Please design the support that holds up the small roller under a rubber track's upper run, on a tracked mower. We need 600 a year, two per machine.

Take the flat top of the track beam, on the track's centre line, as datum. The beam is 110 mm wide and is made of two steel halves that meet on that line. The roller's fixed axle is a 25.4 mm bar lying crosswise, with its axis 94.6 mm above the datum. The track's guide teeth pass overhead at 120.6 mm and must never touch. The roller's middle is 49.5 mm outboard of the centre line. The track run weighs only 7 kg, but allow 700 N downward for knocks and packed mud.

The overhung roller twists the axle in its support, so the axle should be held at two points. A piece of box tube does this with its two walls. I take 38.1 x 50.8 x 2.5 mm mild steel, sawn square, with one 25.5 mm hole drilled through both walls in a jig. The axle is welded in.

The moment is 700 N x 49.5 mm = 35 N m. On the section left at the hole, about 2,600 mm³, that is 13 MPa, so mild steel is ample.

The 50.8 mm side runs along the track and leaves 12.6 mm of wall on each side of the hole. The height is 113 mm: 5.6 mm of metal above the hole, and 7.6 mm of air below the guide teeth. Standing on the centre line, the tube bridges the seam of the beam and is welded to both halves.

The tube is open under the track and shut by the beam at its foot. Left plain it would be a cup, in which water and mud would stay and rust it from inside. So it has a drain, a notch 8 mm wide and 8 mm high at the foot of its rear 38.1 mm wall, in the middle, where the roller's moment hardly loads it. The foot weld stops on either side of the notch, so that the water runs out level with the beam.

The part in build123d (millimetres):

```python
"""Top roller post."""

from functools import cache
from build123d import *

X = Vector(1, 0, 0)
Z = Vector(0, 0, 1)
UP_FROM = (Align.CENTER, Align.CENTER, Align.MIN)
RAIL = (38.1, 50.8, 2.5)
IDLER_D = 164
IDLER_Y = -578
IDLER_Z = 262
SPROCKET_Y = 533
SPROCKET_Z = 232
SPROCKET_ROOT_R = 100
TOP_ROLLER_D = 100
TOP_ROLLER_Y = 15
TOP_RUN_Z = IDLER_Z + IDLER_D / 2 + (SPROCKET_Z + SPROCKET_ROOT_R - IDLER_Z - IDLER_D / 2) * (TOP_ROLLER_Y - IDLER_Y) / (SPROCKET_Y - IDLER_Y)
TOP_ROLLER_Z = TOP_RUN_Z - TOP_ROLLER_D / 2
BEAM_TOP = 193
TOP_POST_H = 113
TOP_AXLE_HOLE = 25.5
TOP_POST_DRAIN = 8  # width and height of the notch; the foot weld stops on either side of it


def bore(at, along, d, depth, mode=Mode.SUBTRACT):
    with Locations(Plane(at, z_dir=along)):
        Cylinder(d / 2, depth, align=UP_FROM, mode=mode)


def through(at, along, d, reach=60):
    bore(Vector(at) - Vector(along).normalized() * reach, along, d, 2 * reach)


def sawn(section, length, start=0, end=0):
    """Box tube along z from 0, with its ends mitred across x."""
    w, h, wall = section
    with BuildPart() as part:
        with BuildSketch(Plane.XY.offset(-2 * w)):
            RectangleRounded(w, h, 2 * wall)
            RectangleRounded(w - 2 * wall, h - 2 * wall, wall, mode=Mode.SUBTRACT)
        extrude(amount=length + 4 * w)
        split(bisect_by=Plane((0, 0, 0), z_dir=Z.rotate(Axis.Y, -start)), keep=Keep.TOP)
        split(bisect_by=Plane((0, 0, length), z_dir=Z.rotate(Axis.Y, -end)), keep=Keep.BOTTOM)
    return part.part


@cache
def make_top_roller_post():
    with BuildPart() as part:
        add(sawn(RAIL, TOP_POST_H))
        through((0, 0, TOP_ROLLER_Z - BEAM_TOP), X, TOP_AXLE_HOLE)
        with Locations((0, RAIL[1] / 2, 0)):  # the drain, in the rear wall only
            Box(TOP_POST_DRAIN, 4 * RAIL[2], 2 * TOP_POST_DRAIN, mode=Mode.SUBTRACT)
    return part.part


result = make_top_roller_post()
```
